The folded steel deck of a water bath is open at its two front corners, and a cap must close each one and carry on the deck's outline. From the corner's vertical axis, 25 mm inside both outer edges, and from the lower edge of the deck's skirt, the housing below has a rounded corner of 22 mm outside radius that ends 38.5 mm up, the skirts end level with the axis and lie 23.5 to 25 mm from it, and the deck's top is 44 mm up, 1.5 mm thick, with a bevel 14 mm wide and 5 mm high. The cap is set on the housing before the deck is lowered, takes no load beyond a knock, and meets splashes and warm steel; with one left and one right corner per bath, 2,000 are needed a year.

A rounded corner that also carries a bevel is hard to make in folded sheet and easy to mould. At 2,000 a year I choose injection-moulded ABS with walls of about 3 mm. Between the ledge's outer corner and the bevel they thin to 1.5 mm; there the housing's edge stands right behind them and backs them against a knock.

The outside follows the deck: 25 mm radius, the same bevel, and a 3 mm rounding at the shoulder. Inside, a ledge rests on the housing's top edge, and the wall below it clears the 22 mm corner by 0.05 mm at the top. Both faces widen by 0.45 mm toward the bottom, so that the part leaves its mould.

No screw is needed. At each end two tongues reach 8 mm past the cap. One is 1.5 mm thick and lies under the deck's top. The other is 0.9 mm thick and stands in the 1.5 mm gap between housing and skirt. Once the deck is down, the cap can move neither up nor outward.

The two ends mirror each other, so one mould serves the left and the right corner.

CAD program (OpenSCAD, mm):

```openscad
// Corner cap. Sits on the housing's corner; its tongues are caught under the deck and behind its skirt.
// The z axis is the corner's axis. Heights count from the table under the bath, so the skirt's lower edge lies at z = 252.

$fn = 192;

T = 1.5;
INSET = 3;
SKIRT_Z = 252;
HOUSING_Z = 290.5;
SHOULDER_Z = 291;
DECK_Z = 296;
BEVEL = 14;
CAP = 25;

inner = CAP - INSET + 0.05;
lean = 0.45;
ceiling = DECK_Z - 2 * T;
draft = 0.01;
eps = 1;

// Points of an arc of radius r that rounds the corner p between a and b
function rounded(a, p, b, r, steps = 12) =
    let (u = (a - p) / norm(a - p),
         v = (b - p) / norm(b - p),
         half = acos(u * v) / 2,
         c = p + (u + v) / norm(u + v) * r / sin(half),
         from = p + u * r / tan(half) - c,
         to = p + v * r / tan(half) - c,
         start = atan2(from[1], from[0]),
         stop = atan2(to[1], to[0]))
    [for (i = [0 : steps])
        let (angle = start + (stop - start) * i / steps)
        c + r * [cos(angle), sin(angle)]];

module wall() {
    polygon(concat(
        [[0, DECK_Z], [0, ceiling], [CAP - BEVEL, ceiling], [inner - 2, HOUSING_Z], [inner, HOUSING_Z],
         [inner + lean, SKIRT_Z], [CAP + lean, SKIRT_Z]],
        rounded([CAP + lean, SKIRT_Z], [CAP, SHOULDER_Z], [CAP - BEVEL, DECK_Z], 3),
        [[CAP - BEVEL, DECK_Z]]
    ));
}

// All that lies on the +y side of the drafted end, moved out by back
module within_end(back = 0) {
    low = SKIRT_Z - eps;
    high = DECK_Z + eps;
    shift = back * sqrt(1 + draft * draft);
    far = CAP + lean + eps;
    translate([-eps, 0, 0])
        rotate([90, 0, 90])
            linear_extrude(far + eps)
                polygon([[draft * (low - SKIRT_Z) - shift, low], [far, low],
                         [far, high], [draft * (high - SKIRT_Z) - shift, high]]);
}

module tongues() {
    intersection() {
        translate([0, 1, 0])
            rotate([90, 0, 0])
                linear_extrude(10) {
                    polygon([[inner + 0.1, HOUSING_Z - 2], [inner + lean + 0.1, SKIRT_Z],
                             [inner + lean + 1, SKIRT_Z], [inner + 1, HOUSING_Z - 2]]);
                    translate([2, ceiling])
                        square([8, T]);
                }
        within_end(8);
    }
}

union() {
    intersection() {
        rotate_extrude()
            wall();
        within_end();
        mirror([1, -1, 0])
            within_end();
    }
    tongues();
    mirror([1, -1, 0])
        tongues();
}
```
